The seat frame of a pool lift hangs on this pin, which turns in the end of the lifting arm. From the arm's mid-plane, two dry bushes of 35 mm bore have their flange faces 55 mm to either side, with a 2 mm chamfer at the mouth. The frame's pole is a 50 mm square tube with 4 mm walls, from 92 to 142 mm on one side at the pin's axis. It leans 6° from square to the pin, with its foot outward; the pin is fixed in it for good. On the other side, a 5 mm thrust washer and an M16 locknut keep the arm in place. The rider's weight is 1,560 N: 1,310 N acts 390 mm outside the near bush and 250 N acts 1,165 mm outside it. The chair itself adds about 45 Nm. The pin should bear 1.5 times the rider's load without yielding, in chlorinated water. Make 2,000 a year.

The pin is a cantilever, and its worst section is where it enters the near bush. It is turned from 316 bar: a 40 mm shank, 90 mm long, which is welded through both walls of the pole, then a 34.94 mm journal and an M16 thread. The journal is 111 mm long over 110 mm of bushes, so the washer can be tightened without clamping the arm. A 2 mm fillet at the shoulder fits in the bush's chamfer.

**The strength falls short.** The proof moment is 1.5 × (1,310 × 0.39 + 250 × 1.165) + 45 = 1,250 Nm. On a 4.19 cm³ section modulus that is 298 MPa, and even the plain load gives 202. Annealed 316 yields at about 200.

The bushes fix the diameter, so the bar must change before use. Duplex 1.4462, certified to 450 MPa, carries the section. The fillet's peak is about 1.84 times higher and still needs a load test.

The part in OpenSCAD (millimetres):

```openscad
// Pole pin. Its z runs from the shank's outer end, 145.5 mm from the arm's mid-plane, toward the thread.

$fn = 96;

TOWER_IN = 111;
MAIN_BUSH = [35, 39, 26, 47, 2];
RUN = 0.06;
SHANK_D = 40;
SHANK_L = 90;
PIN_FILLET = 2;  // the fillet lies within the bush's mouth
PIN_THREAD = 16;
PIN_THREAD_L = 28;
PIN_L = SHANK_L + TOWER_IN;
PIN_RUN = (MAIN_BUSH[0] - RUN) / 2;
PIN_PROFILE = [
    [SHANK_D / 2, 0],
    [SHANK_D / 2, SHANK_L],
    each fillet_arc([PIN_RUN + PIN_FILLET, SHANK_L + PIN_FILLET], PIN_FILLET),
    [PIN_RUN, PIN_L - 1],
    [PIN_RUN - 1, PIN_L],
    [PIN_THREAD / 2, PIN_L],
    [PIN_THREAD / 2, PIN_L + PIN_THREAD_L - 1.5],
    [PIN_THREAD / 2 - 1.5, PIN_L + PIN_THREAD_L]
];

// Quarter arc from the shoulder up to the running diameter
function fillet_arc(centre, r, steps = 24) =
    [for (i = [0 : steps]) let (a = 270 - 90 * i / steps) centre + r * [cos(a), sin(a)]];

module pin() {
    rotate_extrude()
        polygon([[0, 0], each PIN_PROFILE, [0, PIN_L + PIN_THREAD_L]]);
}

pin();
```
